Should welding voltage, about 100 V, ever reach the body of the wire feeder's gear motor, it must go no further into the robot. Your part separates the motor from the steel bracket under it.

From the centre of the wire inlet: the motor's base is 96 × 92 mm, with M6 threads on a 70 × 66 mm rectangle. The bracket has 10 mm holes on the same rectangle, already lined with insulating bushes for the screws. Round the inlet an insulating bush has a 32 mm flange, 4 mm thick, which lies in the same gap as your part.

Feeder and hoses load the joint with 100 N. Surroundings reach 45 °C, with metal dust. One per robot, 300 robots a year.

Flat, insulating and only lightly squeezed: this is a sheet part. Acetal, 4 mm thick, insulates far beyond 100 V, takes up little water and cuts cleanly on the laser, so 300 a year need no tool.

The outline is 98 × 94 mm, 1 mm past the motor's base on every side. With a flush edge, metal dust could bridge motor and bracket more easily. Four 6.6 mm holes on the 70 × 66 mm rectangle pass the M6 screws. The bushes stay in the bracket, so these holes need not be larger. The 32.5 mm hole in the middle drops over the inlet bush's flange, so the gap is closed round the inlet too. The screws' clamping stays near them: through the 6.35 mm bracket it spreads to about 16 mm round each. There 4 kN makes about 6 MPa, which acetal bears with little creep. Tighten each screw to about 5 N m for this; the 10 N m that is usual for M6 would double the pressure.

The model, in build123d:

```python
"""Feeder insulator."""

import math
from dataclasses import dataclass
from build123d import *

PITCH = {3: 0.5, 4: 0.7, 5: 0.8, 6: 1, 8: 1.25, 10: 1.5, 12: 1.75, 16: 2}
CLEAR = {3: 3.4, 4: 4.5, 5: 5.5, 6: 6.6, 8: 9, 10: 11, 12: 13.5, 16: 17.5, 20: 22}
FEEDER = (96, 92)
FEEDER_HOLES = (70, 66)
INSULATOR_T = 4
INLET_FLANGE = 32


def polar(radius, angle):
    return radius * math.cos(math.radians(angle)), radius * math.sin(math.radians(angle))


def corners_of(width, height, centre=(0, 0)):
    return [(centre[0] + a * width / 2, centre[1] + b * height / 2) for a, b in ((1, 1), (-1, 1), (-1, -1), (1, -1))]


def bottom(z, x=0, y=0):
    """A face that looks along -z; its second coordinate is -y."""
    return Plane((x, y, z), (1, 0, 0), (0, 0, -1))


def chamfered(profile):
    """The corners of a profile (r, z), where a third number chamfers that corner."""
    out = []
    for before, p, after in zip(profile[-1:] + profile[:-1], profile, profile[1:] + profile[:1]):
        if len(p) == 2:
            out.append(p)
        else:
            out += [tuple(p[i] + (q[i] - p[i]) * p[2] / math.dist(p[:2], q[:2]) for i in (0, 1)) for q in (before, after)]
    return out


def half_section(profile):
    """The sketch of a turned piece, to be revolved about z."""
    return Face(Wire.make_polygon([(r, 0, z) for r, z in chamfered(profile)]))


def hull(circles, inset=0):
    """The sketch that a band makes round circles (x, y, radius), given counter-clockwise."""
    rings = [(Vector(x, y), r - inset) for x, y, r in circles]
    pairs = list(zip(rings, rings[1:] + rings[:1]))
    normals = [math.degrees(math.atan2((b - a).Y, (b - a).X) - math.acos((ra - rb) / (b - a).length)) for (a, ra), (b, rb) in pairs]
    edges = []
    for k, ((a, ra), (b, rb)) in enumerate(pairs):
        start, sweep = normals[k - 1], (normals[k] - normals[k - 1]) % 360
        edges.append(Edge.make_three_point_arc(*(a + Vector(polar(ra, start + f * sweep)) for f in (0, 0.5, 1))))
        edges.append(Edge.make_line(a + Vector(polar(ra, normals[k])), b + Vector(polar(rb, normals[k]))))
    return Face(Wire(edges))


def rounded_box(width, height, radius, centre=(0, 0)):
    return [(x, y, radius) for x, y in corners_of(width - 2 * radius, height - 2 * radius, centre)]


@dataclass
class Holes:
    """A pattern of round features on a face. kind: drill, tap, ream, seat (bored to H7) or pocket (milled).
    sink: counterbore (diameter, depth) or countersink (diameter,); above: metal that is cleared over the face;
    cored: the hole that is there before; island: a boss that stays in the middle; fine: the pitch, if it isn't coarse."""
    kind: str
    d: float
    depth: float
    face: Plane
    at: list = ((0, 0),)
    through: bool = False
    sink: tuple = ()
    above: float = 0
    cored: float = 0
    island: float = 0
    lead: float = 0
    fine: float = 0

    @property
    def pitch(self):
        return (self.fine or PITCH[self.d]) if self.kind == "tap" else 0

    @property
    def drill(self):
        return round(self.d - self.pitch + 0.01, 1) if self.kind == "tap" else round(self.d - (0.2 if self.d < 13 else 0.5), 1) if self.kind == "ream" else self.d

    @property
    def drilled(self):
        """How deep the drill's full diameter goes."""
        return self.depth + (0 if self.through else 1.6 * self.pitch if self.kind == "tap" else 1 if self.kind == "ream" else 0)

    def solids(self):
        r, inner = self.d / 2, self.island / 2
        mouth = [(r, self.above)]
        if len(self.sink) == 2:
            mouth = [(self.sink[0] / 2, self.above), (self.sink[0] / 2, -self.sink[1]), (r, -self.sink[1])]
        elif self.sink or self.lead:
            wide = self.sink[0] / 2 if self.sink else r + self.lead
            mouth = [(wide, 0), (r, r - wide)]
        floor = [(r, -self.depth), (inner, -self.depth)]
        if self.kind in ("drill", "tap", "ream") and not self.through:
            pilot = [(self.drill / 2, -self.depth), (self.drill / 2, -self.drilled)] if self.kind != "drill" else []
            floor = [(r, -self.depth), *pilot, (0, -self.drilled - 0.182 * self.drill)]
        tool = Solid.revolve(half_section([(inner, mouth[0][1]), *mouth, *floor]), 360, Axis.Z)
        return [self.face.location * Pos(*p) * tool for p in self.at]

    def places(self, lift=0):
        """Where its screws or pins sit: on the face or in the counterbore, or so far above."""
        return [self.face.location * Pos(*p, lift - (self.sink[1] if len(self.sink) == 2 else 0)) for p in self.at]


def machine(*features):
    """Cuts features from the piece that is being built."""
    for feature in features:
        add(feature.solids(), mode=Mode.SUBTRACT)


def cut_holes(d, t, face, at=((0, 0),)):
    return Holes("drill", d, t, face, at, through=True)


sketch = hull(rounded_box(FEEDER[0] + 2, FEEDER[1] + 2, 9))
thickness = INSULATOR_T
cuts = [cut_holes(CLEAR[6], INSULATOR_T, bottom(0), corners_of(*FEEDER_HOLES)), cut_holes(INLET_FLANGE + 0.5, INSULATOR_T, bottom(0))]

with BuildPart() as piece:
    extrude(sketch, thickness, dir=(0, 0, 1))
    machine(*cuts)

result = piece.part
```
